This part closes the underside of a micro steering servo used in the dry; 1,500 are needed a year. Depths count down from its joint with the section above, which is 8.6 x 15.2 mm with its front 3.8 mm ahead of the output axis and sends down two side lips, 0.6 deep, to 3.58 mm either side of the middle; a 7.0 mm motor, 7.2 mm behind the axis, reaches 4.3 deep, and a board 6.8 mm wide, round behind the motor, lies 4.5 to 5.3 deep with solder tails to 5.8. Three 0.9 mm wires at 1 mm pitch leave downward in a grommet 2 x 4 mm, 1.6 mm ahead of the axis, M1 screws come down 3.9 mm at 3.35 mm either side and 2.85 ahead, others with 1.6 mm countersunk heads pass up from below at 3.2 either side and 10.3 behind, and the part may be 8 mm deep.

The solder tails set the depth. Below them I leave 0.7 mm for an insulating film and air, then a 0.5 mm floor, which makes 7.0 mm in all.

At 1,500 a year I mill it from 6061-T6 and anodise it, with no mould to pay for. The room follows the board: straight sides 0.7 mm thick, cut front corners and a round back at 3.6 mm radius, which clears the motor by 0.1 mm. The cut corners leave metal for the front screws. Their holes are 1.1 mm wide for the first 1.9 mm, then threaded M1 for 2.4 mm, so the screws grip over 2 mm and the hole stays blind.

The rear screws pass through 1.1 mm holes, countersunk to 1.6 mm so that the heads lie flush. A 0.15 mm chamfer round the mouth leads the two lips in, and a 2 x 4 mm slot lets the grommet through.

The model, in CadQuery:

```python
"""Bottom case. Heights count up from its underside at z = 0, so the joint is at z = 7; the output axis is at x = y = 0, and the front is toward -y."""

import cadquery as cq

CASE_L = 15.2
CASE_W = 8.6
SIDE, FRONT = CASE_W / 2, -3.8
BACK = FRONT + CASE_L
MID_Y = (FRONT + BACK) / 2
CORNER_R, EDGE_BREAK = 0.3, 0.1
BOTTOM_H, MIDDLE_H = 7.0, 6.5
COVER_Z = BOTTOM_H + MIDDLE_H
ROOM_WALL, FRONT_WALL, ROOM_R = 0.7, 0.55, 1.75  # the room's side and front walls, and the radius at its front corners
ROOM_CUT_FRONT = 2.1
ROOM_X, ROOM_FRONT = SIDE - ROOM_WALL, FRONT + FRONT_WALL
LEAD_IN = 0.15
LEDGE_H = 3.6
SCREW_D = 1.0
SCREW_PITCH = 0.25
SCREW_L = 14.0
SCREW_HEAD_D = 1.6
SCREW_CLEAR, SCREW_GRIP, TAP_PAST, DRILL_PAST = 1.1, 2.0, 0.4, 0.9
FRONT_SCREWS = [(way * 3.35, -2.85) for way in (-1, 1)]
BACK_SCREWS = [(way * 3.2, 10.3) for way in (-1, 1)]
FRONT_SEAT_Z = COVER_Z + LEDGE_H
FRONT_THREAD_Z = FRONT_SEAT_Z - SCREW_L + SCREW_GRIP
MOTOR_CENTRES, PIN_Y = 3.42, 3.78
MOTOR_Y = PIN_Y + MOTOR_CENTRES
FLOOR_T = 0.5
WIRE_PITCH = 1.0
LEAD_Y = -1.6
EXIT_D = 2.0


def well():
    """The room in the bottom case, which ends round behind the motor."""
    return (
        cq.Workplane("XY", origin=(0, 0, FLOOR_T))
        .moveTo(ROOM_X, MOTOR_Y)
        .threePointArc((0, MOTOR_Y + ROOM_X), (-ROOM_X, MOTOR_Y))
        .lineTo(-ROOM_X, ROOM_FRONT + ROOM_CUT_FRONT)
        .lineTo(-ROOM_X + ROOM_CUT_FRONT, ROOM_FRONT)
        .lineTo(ROOM_X - ROOM_CUT_FRONT, ROOM_FRONT)
        .lineTo(ROOM_X, ROOM_FRONT + ROOM_CUT_FRONT)
        .close()
        .extrude(BOTTOM_H)
        .edges("|Z")
        .filter(lambda edge: edge.Center().y < 0)
        .fillet(ROOM_R)
    )


def drilled(*steps):
    """A drilled hole from z = 0 down: (diameter, depth) for each step, then the drill's point."""
    points, top = [(0, 0)], 0
    for diameter, depth in steps:
        points += [(diameter / 2, -top), (diameter / 2, -depth)]
        top = depth
    points.append((0, -top - 0.18 * diameter))
    return cq.Workplane("XZ").polyline(points).close().revolve(360, (0, 0, 0), (0, 1, 0))


clear = BOTTOM_H - FRONT_THREAD_Z
bottom = (
    cq.Workplane("XY", origin=(0, MID_Y, 0))
    .box(CASE_W, CASE_L, BOTTOM_H, centered=(True, True, False))
    .edges("|Z")
    .fillet(CORNER_R)
    .faces("<Z or >Z")
    .edges()
    .chamfer(EDGE_BREAK)
    .cut(well())
)
mouth = bottom.faces(">Z").val().innerWires()[0]
bottom = bottom.newObject(mouth.Edges()).chamfer(LEAD_IN)

# Lead exit
lead_exit = (
    cq.Workplane("XY", origin=(0, LEAD_Y, 0))
    .slot2D(2 * WIRE_PITCH + EXIT_D, EXIT_D)
    .extrude(FLOOR_T)
)
bottom = bottom.cut(lead_exit)

# M1 threads at the near end, countersunk holes at the far end
thread = drilled(
    (SCREW_CLEAR, clear),
    (SCREW_D, clear + SCREW_GRIP + TAP_PAST),
    (SCREW_D - SCREW_PITCH, clear + SCREW_GRIP + DRILL_PAST),
)
for x, y in FRONT_SCREWS:
    bottom = bottom.cut(thread.translate((x, y, BOTTOM_H)))

# The YX plane faces down, with its local x along y
result = (
    bottom.copyWorkplane(cq.Workplane("YX"))
    .pushPoints([(y, x) for x, y in BACK_SCREWS])
    .cskHole(SCREW_CLEAR, SCREW_HEAD_D, 90)
)
```
